A slim steel pin carries two gears in a servo. Its foot must stand firmly and upright in a moulded nylon deck. Design what goes between pin and deck.

- Datum: the deck's lower face, z = 0; sizes in mm
- Pin: hardened, 1.485 diameter, foot at z = 0, must not turn or lift
- Deck: nylon from z = 0 to 2.0, its lowest 0.5 a boss 6 across; bored through to suit
- Below: the motor's face lies against z = 0, so nothing may project
- Above: a turning gear's hub at z = 2.2, which may rest on this part but not on the nylon
- Side load from the pin: up to 140 N at stall
- 30,000 a year

Pressed straight into nylon, the pin would bear with 140 N/(1.485 × 2.0 mm) = 47 MPa and work loose. A 4 mm bush lowers that to 140/(4 × 2.0) = 17.5 MPa and still leaves 1 mm of nylon in the boss.

Brass turns quickly from bar and gives the gear hub a metal face to run on. The bore is 1.47 mm, which grips the pin by 0.015 mm. It is reamed, because the grip depends on a few thousandths.

The height is 2.15 mm. Flush at the bottom, the bush stands 0.15 mm above the deck and 0.05 mm below the gear, so the gear can settle on brass and never on nylon. Chamfers lead the bush into the deck, and the pin into the bush.

A smooth outside would not be enough: nylon creeps, and as its grip fades the bush could turn or lift with the pin. A straight knurl, 4.0 mm over the crests and 0.1 mm deep, runs from the chamfer up to z = 2.0 and stops it turning. A ring groove, 0.3 mm wide and 0.2 mm deep, stops it lifting. Creep now helps, as it drives nylon into both. A diamond knurl would hold both ways by itself, but its slanting teeth would scrape the hole wide on the way in.

Chamfer, groove and knurl leave 1.4 mm of height and three quarters of the face. So at first the crests bear with 140/(4 × 1.4 × 0.75) = 33 MPa, still below the bare pin's 47 MPa, and with less as the nylon fills the knurl.

The model, in CadQuery:

```python
"""Deck bush."""

import cadquery as cq

LEAD_IN, MOUTH = 0.3, 0.2  # chamfers: on seats, and on small holes
GEAR_BORE, PIN_PLAY, PIN_GRIP = 1.5, 0.015, 0.015
PIN_D = GEAR_BORE - PIN_PLAY
DECK_BUSH_BORE = PIN_D - PIN_GRIP  # the pin is pressed in at its foot
BUSH_D = 4.0
DECK_BUSH_H = 2.15
DECK_T = 2.0  # the knurl ends at the deck's upper face
KNURL_TEETH, KNURL_DEPTH = 16, 0.1  # straight, against turning
GROOVE_Z, GROOVE_W, GROOVE_DEPTH = 1.0, 0.3, 0.2  # against lifting

knurl = (
    cq.Workplane("XY")
    .polarArray(BUSH_D / 2, 180 / KNURL_TEETH, 360, KNURL_TEETH)
    .polygon(4, 2 * KNURL_DEPTH)
    .extrude(DECK_T)
)

inside, outside = BUSH_D - 2 * GROOVE_DEPTH, BUSH_D + 1
groove = (
    cq.Workplane("XY", origin=(0, 0, GROOVE_Z))
    .circle(outside / 2)
    .circle(inside / 2)
    .extrude(GROOVE_W)
)

result = (
    cq.Workplane("XY")
    .circle(BUSH_D / 2)
    .extrude(DECK_BUSH_H)
    .faces("<Z")
    .edges()
    .chamfer(LEAD_IN)
    .cut(knurl)
    .cut(groove)
    .faces(">Z")
    .workplane(origin=(0, 0, DECK_BUSH_H))
    .cskHole(DECK_BUSH_BORE, DECK_BUSH_BORE + 2 * MOUTH, 90)
)
```
